The wrist body joins a robot's roll reducer to its hand and houses two bevel pairs. Datum: wrist centre, x forward, y across, z up, in mm.
- Roll reducer, x −300: pilot Ø100 × 4, twelve M8 on Ø126 from 15°, 6 mm pin at z 63.
- Bend reducer, y −55: pilot Ø62 × 4, twelve M8 on Ø96 from 15°, 6 mm pin at x −48.
- Trunnion, y 42: Ø46, its gear reaching y 14; four M5 on Ø56, 30° either side of ±z.
- Two Ø62 × 17 bearings, 34 from centre, toward −x and −y.
- Ø47 × 7 seal ahead of x −278; Ø62 × 8 cap behind x 39; Ø35 shaft.
- Blanking plate 18 × 56, x −268, z 81; M4 at y ±22.
- Zero gauges: for bend a 5 mm pin along y, at x −50.7, z 18.5, entering from +y down to y 33; for roll an 8 mm key across the joint at x −300, z 0, on a floor at y 74.

The hand swings ±125° about y: stay within R57 of that axis in front (R69 beyond y −28), and z ±37 at x −56. Peak torque 1,875 N m, roll and bend. Greased, splashed; 1,500 yearly.

The hand's swing squeezes this part: the neck may be only 74 mm high where a 62 mm bearing has to slide through it. I make it 72 mm, which leaves (72 − 62)/2 = 5 mm of wall. Ductile iron suits a wall that thin under this torque, and sand casting forms the hollow neck with a core running right through.

At the rear the neck grows into a Ø152 collar, 53 mm thick. Its M8 screws go in from the front, and their length keeps them tight. At 25 kN each they hold 12 × 25 × 0.15 × 63 = 2,835 N m by friction; those at the bend reducer hold 2,160. Both exceed 1,875, so the pins only clock the joints.

One bore from the front takes the first bearing and the cap; another from the side takes the second. Most cast faces carry 3 mm of stock for machining. The neck's front end, cast at x 40 and faced at x 39, has only 1 mm and may not clean up: before it is made, the casting must reach x 42. Its edge then lies √(42² + 36²) = 55 mm from the bend axis, still within R57. Grease ports open into the chambers on both sides of the seal.

CAD program (build123d, mm):

```python
"""Wrist body."""

import math
from functools import cache
from typing import NamedTuple
from build123d import *

STOCK = 3  # on most cast faces that are machined
DRAFT = 1.5
LEAD = 0.5  # lead-in chamfer of seats and turned edges
PRESS = 0.02  # off the diameter of the hole that a dowel is pressed into
SLIP = 0.02  # on the diameter of a bearing's housing: the ring slides in by hand against its shoulder, with retaining compound
THIN = 2
TUBE_D = 80
WRIST_REAR, WRIST_COLLAR, WRIST_COLLAR_R, WRIST_FRONT, WRIST_SIDE = -300, -247, 76, 40, 42
WRIST_NECK = ((-254, -49, 49, -49, 49, 2), (-212, -49, 49, -49, 49, 2), (-172, -49, 48, -49, 49, 2), (-136, -50, 44, -44, 44, 2.3), (-100, -52, 41, -38, 38, 3),
              (-55, -52, 41, -36, 36, 3.6), (-8, -52, 41, -36, 36, 4), (8, -52, 41, -36, 36, 4), (WRIST_FRONT, -50, 40, -36, 36, 4))
B_FACE = -55
B_DISC_R = 66
WRIST_WEB = -278
END_FACE = 39
TRUNNION_HEADS = 62
BLANKING_SIZE, BLANKING_HOLES, BLANKING_AT = (18, 56), 44, {"wrist": (-268, 81), "hand": (128, 80)}
ZERO_R = {"S": 166, "L": 155, "U": 123, "B": 54}
B_ZERO_PIN = 5
B_ZERO_ANGLE = 20
ZERO_KEY = 8
ZERO_KEY_Y = 74
DOWEL_LENGTH, REAM_STOCK = {10: 24, 6: 16}, 0.25
DOWEL_PLAY = 0.2  # a dowel only clocks its joint: the pilot centres it, and the axis's zero is set after assembly
MODULE = 2
TRANSFER_TEETH = 43
LARGE_MITRE_TRIM = (58.5, 21.8)  # its diameter and its toes' distance from the apex: it passes the shoulder of its bearing's seat, and the small mitre passes it
MITRE_SEAT = {"large": 34, "small": 24}  # from the apex to the bearing
TRANSFER_X = MODULE * TRANSFER_TEETH
BEARINGS = {"6818": (90, 115, 13), "6911": (55, 80, 13), "6808": (40, 52, 7), "6805": (25, 37, 7), "3804": (20, 32, 10), "3908": (40, 62, 17), "6814": (70, 90, 10)}
SEALS = {"input": (50, 72, 12), "tube": (TUBE_D, 100, 10), "twist": (24, 32, 4), "bend": (38, 48, 4), "roll": (52, 72, 8), "stub": (48, 62, 8), "wrist": (35, 47, 7), "hand": (70, 85, 7)}
PITCH = {3: 0.5, 4: 0.7, 5: 0.8, 6: 1, 8: 1.25, 10: 1.5, 12: 1.75, 16: 2}
CLEARANCE = {3: 3.4, 4: 4.5, 5: 5.5, 6: 6.6, 8: 9, 10: 11, 12: 13.5, 16: 17.5, 20: 22}
HEAD = {3: 5.5, 4: 7, 5: 8.5, 6: 10, 8: 13, 10: 16, 12: 18, 16: 24, 20: 30}  # ISO 4762, class 12.9
WASHERS = {6: (6.4, 12, 1.6), 12: (13, 24, 2.5), 20: (21, 37, 3)}  # ISO 7089; the M12 ones are hardened, 300 HV


def housing(bearing):
    return BEARINGS[bearing][1] + SLIP


def top(z, x=0, y=0):
    return Plane((x, y, z), (1, 0, 0), (0, 0, 1))


def under(z, x=0, y=0):
    return Plane((x, y, z), (1, 0, 0), (0, 0, -1))


def near(y, x=0, z=0):
    return Plane((x, y, z), (1, 0, 0), (0, -1, 0))


def far(y, x=0, z=0):
    return Plane((x, y, z), (-1, 0, 0), (0, 1, 0))


def front(x, y=0, z=0):
    return Plane((x, y, z), (0, 1, 0), (1, 0, 0))


def rear(x, y=0, z=0):
    return Plane((x, y, z), (0, -1, 0), (-1, 0, 0))


def flipped(plane):
    """The same plane seen from behind; its y runs the other way."""
    return Plane(plane.origin, plane.x_dir, -plane.z_dir)


def polar(radius, angle):
    return radius * math.cos(math.radians(angle)), radius * math.sin(math.radians(angle))


def circle(radius, count, start=0):
    return [polar(radius, start + 360 * k / count) for k in range(count)]


def fan(radius, middles, count, step):
    """Groups of points on a circle, each about one of the middle angles."""
    return [polar(radius, middle + step * (k - (count - 1) / 2)) for middle in middles for k in range(count)]


def joined(arcs):
    """The face inside corners (one point) and arcs (three points), joined by straight lines."""
    edges = []
    for arc, following in zip(arcs, arcs[1:] + arcs[:1]):
        if len(arc) == 3:
            edges.append(Edge.make_three_point_arc(*arc))
        if (following[0] - arc[-1]).length > 1e-6:
            edges.append(Edge.make_line(arc[-1], following[0]))
    face = Face(Wire(edges))
    return face if face.normal_at().Z > 0 else -face


def outline(corners):
    """A polygon of corners (x, y) or (x, y, radius)."""
    points, arcs = [Vector(*c[:2]) for c in corners], []
    for k, (corner, p) in enumerate(zip(corners, points)):
        if len(corner) == 2 or not corner[2]:
            arcs.append([p])
            continue
        a, b = (points[k - 1] - p).normalized(), (points[(k + 1) % len(points)] - p).normalized()
        half, r = math.acos(a.dot(b)) / 2, corner[2]
        arcs.append([p + a * (r / math.tan(half)), p + (a + b).normalized() * (r / math.sin(half) - r), p + b * (r / math.tan(half))])
    return joined(arcs)


def rounded(x0, x1, y0, y1, r):
    return outline([(x0, y0, r), (x1, y0, r), (x1, y1, r), (x0, y1, r)])


def disc(d):
    return Face(Wire.make_circle(d / 2))


def belt(wheels, grow=0):
    """The outline that runs anticlockwise round circles (x, y, radius); a negative radius makes a hollow."""
    wheels = [(Vector(x, y), r + grow) for x, y, r in wheels]
    normals = [math.degrees(math.atan2((q - p).Y, (q - p).X) - math.acos((r - s) / (q - p).length)) for (p, r), (q, s) in zip(wheels, wheels[1:] + wheels[:1])]
    arcs = []
    for k, (p, r) in enumerate(wheels):
        sweep = (normals[k] - normals[k - 1]) % 360 - (360 if r < 0 else 0)
        arcs.append([p + Vector(polar(r, normals[k - 1] + sweep * f)) for f in (0, 0.5, 1)])
    return joined(arcs)


def turned(corners, plane=Plane.XY):
    """Corners (radius, height[, fillet]) revolved about the plane's normal."""
    return plane.location * Solid.revolve(Plane.XZ.location * outline(corners), 360, Axis.Z)


def prism(plane, face, height, taper=0, edge=0):
    """A face extruded from a plane, with draft and a rounded far edge."""
    with BuildPart() as part:
        extrude(face, height, dir=(0, 0, 1), taper=taper)
        if edge:
            fillet(part.faces().sort_by(Axis.Z)[-1].outer_wire().edges(), edge)
    return plane.location * part.solid()


def flowing(plane, rows, wall=0):
    """A loft through rows (height, from u, to u, from v, to v, fullness): 2 is an ellipse, 4 a soft square."""
    def section(height, u0, u1, v0, v1, fullness):
        def point(angle):
            c, s = polar(1, angle)
            k = (abs(c) ** fullness + abs(s) ** fullness) ** (-1 / fullness)
            return Vector((u0 + u1) / 2 + ((u1 - u0) / 2 - wall) * k * c, (v0 + v1) / 2 + ((v1 - v0) / 2 - wall) * k * s, height)
        return Wire([Edge.make_spline([point(start + 15 * k) for k in range(13)], [Vector(0, way * (v1 - v0) / 7.6), Vector(0, -way * (v1 - v0) / 7.6)],
                                      parameters=list(range(13)), scale=False) for start, way in ((0, 1), (180, -1))])
    return plane.location * Solid.make_loft([section(*row) for row in rows])


class Seat(NamedTuple):
    """A round recess from a plane down; of no depth, a faced circle. It clears the stock above the plane."""
    name: str
    plane: Plane
    d: float
    depth: float = 0
    fit: bool = False
    above: float = 12

    def tools(self):
        r = self.d / 2
        mouth = [(r, -LEAD), (r + LEAD, 0), (r, 0)] if self.fit and not self.above else []
        return [turned([(0, -self.depth), (r, -self.depth), *mouth, (r, self.above or 0.5), (0, self.above or 0.5)], self.plane)]


def bore(name, plane, d, depth, fit=True):
    """A seat with a lead-in, sunk in a machined face."""
    return Seat(name, plane, d, depth, fit, 0)


class Pocket(NamedTuple):
    """A milled outline from a plane down; of no depth, a faced pad."""
    name: str
    plane: Plane
    face: Face
    depth: float = 0
    above: float = 12

    def tools(self):
        return [self.plane.offset(-self.depth).location * Solid.extrude(self.face, (0, 0, self.depth + self.above))]


class Holes(NamedTuple):
    """Holes from a plane down: "drill", "flat" (counterbore), "ream" or "tap"; the core hole of the last two goes on past their depth."""
    name: str
    plane: Plane
    points: list
    d: float
    depth: float
    kind: str = "drill"
    above: float = 0.5
    pitch: float = 0

    @property
    def lead(self):
        return self.pitch or PITCH[self.d]

    @property
    def core(self):
        return self.d - self.lead if self.kind == "tap" else round(self.d) - REAM_STOCK if self.kind == "ream" else self.d

    @property
    def drilled(self):
        return self.depth + (3 * self.lead if self.kind == "tap" else 1 if self.kind == "ream" else 0)

    def tools(self):
        core = [(self.core / 2, -self.drilled), (self.core / 2, -self.depth)] if self.core < self.d else []
        tool = turned([(0, -self.drilled), *core, (self.d / 2, -self.depth), (self.d / 2, self.above), (0, self.above)])
        return [place * tool for place in self.places()]

    def places(self):
        return [self.plane.location * Pos(*p) for p in self.points]

    def threads(self):
        return [{"male": False, "d": self.d, "pitch": self.lead, "from": at.position, "to": (at * Pos(0, 0, -self.depth)).position} for at in self.places()]


class Screws(NamedTuple):
    """A set of screws: the plane that their heads bear on, and the thickness that they clamp."""
    plane: Plane
    points: list
    d: int
    length: float
    grip: float

    def clear(self, name="screw holes", past=1):
        return Holes(name, self.plane, self.points, CLEARANCE[self.d], self.grip + past)

    def sunk(self, name="head seats", above=12):
        return Holes(name, self.plane, self.points, math.ceil(HEAD[self.d] * 1.1), 0, "flat", above)

    def tapped(self, name="threads"):
        return Holes(name, self.plane.offset(-self.grip), self.points, self.d, self.length - self.grip + (3 if self.d > 8 else 2), "tap")

    def under_washers(self):
        """The same set, from the plane that its washers lie on."""
        thickness = WASHERS[self.d][2]
        return self._replace(plane=self.plane.offset(-thickness), length=self.length - thickness, grip=self.grip - thickness)

    def moved(self, place):
        return self._replace(plane=Plane(place * self.plane.location))

    def places(self, link=Location()):
        return [link * self.plane.location * Pos(*p) for p in self.points]


class Dowels(NamedTuple):
    """Pins that clock a joint: pressed into the piece under the plane, and sliding in the one that is laid on it."""
    plane: Plane
    points: list
    d: int
    sunk_share: float = 0.5

    @property
    def depth(self):
        return DOWEL_LENGTH[self.d] * self.sunk_share

    def tight(self, name="dowel seats"):
        return Holes(name, self.plane, self.points, self.d - PRESS, self.depth, "ream")

    def sliding(self, name="dowel holes", depth=0):
        return Holes(name, flipped(self.plane), [(x, -y) for x, y in self.points], self.d + DOWEL_PLAY, depth or DOWEL_LENGTH[self.d] - self.depth + 2, "ream")

    def moved(self, place):
        return self._replace(plane=Plane(place * self.plane.location))

    def places(self, link):
        return [link * self.plane.location * Pos(*p, -self.depth) for p in self.points]


def machine(features):
    """Cuts the features out of the part that is being built."""
    for holes in (False, True):
        if tools := [tool for feature in features if isinstance(feature, Holes) == holes for tool in feature.tools()]:
            add(tools, mode=Mode.SUBTRACT)


TRUNNIONS = [far(0), far(0, TRANSFER_X)]
B_ZERO_AT = polar(ZERO_R["B"], B_ZERO_ANGLE)
BLANKING_PADS = {link: top(z, x) for link, (x, z) in BLANKING_AT.items()}
WRIST_SCREWS = Screws(front(WRIST_COLLAR), circle(63, 12, 15), 8, 65, WRIST_COLLAR - WRIST_REAR)
B_CARRIER_SCREWS = Screws(near(B_FACE - 38), circle(48, 12, 15), 8, 50, 38)
TRUNNION_SCREWS = Screws(top(TRUNNION_HEADS), fan(28, [90, 270], 2, 60), 5, 30, TRUNNION_HEADS - WRIST_SIDE)  # the heads bear in the trunnion, 62 from the wrist centre
BLANKING_SCREWS = Screws(top(THIN), [(0, -BLANKING_HOLES / 2), (0, BLANKING_HOLES / 2)], 4, 8, THIN)
R_CARRIER_DOWEL = Dowels(front(WRIST_REAR), [(0, 63)], 6)
B_CARRIER_DOWEL = Dowels(near(B_FACE), [(-48, 0)], 6, 0.75)


def plugs(plane, points, depth=12):
    """Tapped M10 x 1 ports for grease plugs."""
    return Holes("grease ports", plane, points, 10, depth, "tap", 4, 1)


def passage(port, depth, d=8):
    """The drilled way from a port to its grease chamber."""
    return Holes("grease passage", port.plane, port.points, d, depth)


ROLL_OUTLET = plugs(near(-WRIST_COLLAR_R - 1, WRIST_WEB - 9), [(0, 0)])
WRIST_PORT = plugs(near(-50, -108), [(0, 0)], 26)


def casting(body, rooms):
    with BuildPart() as part:
        add(body)
        add(rooms, mode=Mode.SUBTRACT)
    return part.solid()


def blend(part, radius):
    """Fillets the seam between the part that is being built and what was last added to it."""
    fillet(part.edges(Select.NEW), radius)


class Spigot(NamedTuple):
    """A round boss that is left standing on a faced circle."""
    name: str
    plane: Plane
    d: float
    boss: float
    above: float = 12

    def tools(self):
        return [turned([(self.boss / 2, 0), (self.d / 2, 0), (self.d / 2, self.above), (self.boss / 2, self.above)], self.plane)]


def blanking_pad(link):
    width, length = BLANKING_SIZE
    return prism(BLANKING_PADS[link].offset(-20), rounded(-width / 2 - 3, width / 2 + 3, -length / 2 - 3, length / 2 + 3, 5), 20, DRAFT)


def zero_slot(y, x0, x1):
    return Pocket("zero slot", far(y), belt([(-x, 0, ZERO_KEY / 2) for x in (x0, x1)]), y - ZERO_KEY_Y, 1)


@cache
def wrist_body():
    r, collar = WRIST_COLLAR_R, WRIST_COLLAR + STOCK
    with BuildPart() as part:
        add(flowing(front(0), WRIST_NECK))
        add(turned([(0, WRIST_REAR - STOCK), (r, WRIST_REAR - STOCK), (r, collar, 4), (53, collar, 4), (46, WRIST_COLLAR + 12), (0, WRIST_COLLAR + 12)], front(0)))
        blend(part, 8)
        add(turned([(0, 33), (B_DISC_R, 34, 5), (B_DISC_R, STOCK - B_FACE), (0, STOCK - B_FACE)], near(0)))
        add(turned([(0, 20), (35.5, 20), (35.5, WRIST_SIDE + STOCK), (0, WRIST_SIDE + STOCK)], far(0)))
        add([blanking_pad("wrist"), prism(under(-30, -274), rounded(-9, 9, -12, 12, 4), 51, 3, 2), prism(top(30), rounded(-30, 10, -20, 14, 5), 8, 3)])
        add(prism(ROLL_OUTLET.plane.offset(-10), disc(20), 10 + STOCK))
    return part.solid()


@cache
def wrist_rooms():
    web = WRIST_WEB - STOCK
    return [turned([(0, WRIST_REAR - 40), (38, WRIST_REAR - 40), (38, web, 3), (17.5, web), (17.5, web + 18), (38, web + 20, 6), (38, -180, 60), (25, -105, 60), (25, WRIST_FRONT + 36), (0, WRIST_FRONT + 36)], front(0))]


def wrist_cuts():
    back, bend, side, end, zero = rear(WRIST_REAR), near(B_FACE), far(WRIST_SIDE), front(END_FACE), far(37)
    outer, shoulder = housing("3908"), MITRE_SEAT["large"] + BEARINGS["3908"][2]
    holes = WRIST_SCREWS._replace(plane=back)
    return [Seat("roll face", back, 2 * WRIST_COLLAR_R + 6), bore("roll pilot", back, 100, 5), holes.clear("flange holes"), R_CARRIER_DOWEL.sliding(depth=15),
            Spigot("screw land", front(WRIST_COLLAR), 2 * WRIST_COLLAR_R + 6, 110, 6),
            Seat("seal face", rear(WRIST_WEB), 64, above=5), bore("wrist seal", rear(WRIST_WEB), *SEALS["wrist"][1:]), Seat("sleeve passage", rear(WRIST_WEB), SEALS["wrist"][0] + 6, 18, above=1),
            Seat("end face", end, 66, above=3), bore("pinion bearing", end, outer, END_FACE + shoulder), Seat("circlip room", front(-shoulder), 54, 4, above=1),
            Seat("bend face", bend, 2 * B_DISC_R + 6), bore("wheel bearing", bend, outer, -B_FACE - MITRE_SEAT["large"]), Seat("wheel passage", bend, LARGE_MITRE_TRIM[0] + 1, 45, above=1),
            B_CARRIER_SCREWS.tapped("carrier threads"), B_CARRIER_DOWEL.tight(),
            Seat("trunnion face", side, 80), bore("trunnion seat", side, 46, 32), TRUNNION_SCREWS.moved(TRUNNIONS[0].location).tapped("trunnion threads"),
            Holes("zero seat", zero, [B_ZERO_AT], 10, 0, "flat", 6), Holes("zero hole", zero, [B_ZERO_AT], B_ZERO_PIN, 4, "ream"), zero_slot(WRIST_COLLAR_R, WRIST_REAR - 6, WRIST_REAR + 18),
            Seat("port face", WRIST_PORT.plane, 30), WRIST_PORT, Seat("outlet face", ROLL_OUTLET.plane, 24, above=5), ROLL_OUTLET, passage(ROLL_OUTLET, 42),
            BLANKING_SCREWS.moved(BLANKING_PADS["wrist"].location).tapped("blanking threads")]


with BuildPart() as part:
    add(casting(wrist_body(), wrist_rooms()))
    machine(wrist_cuts())

result = part.solid()
```
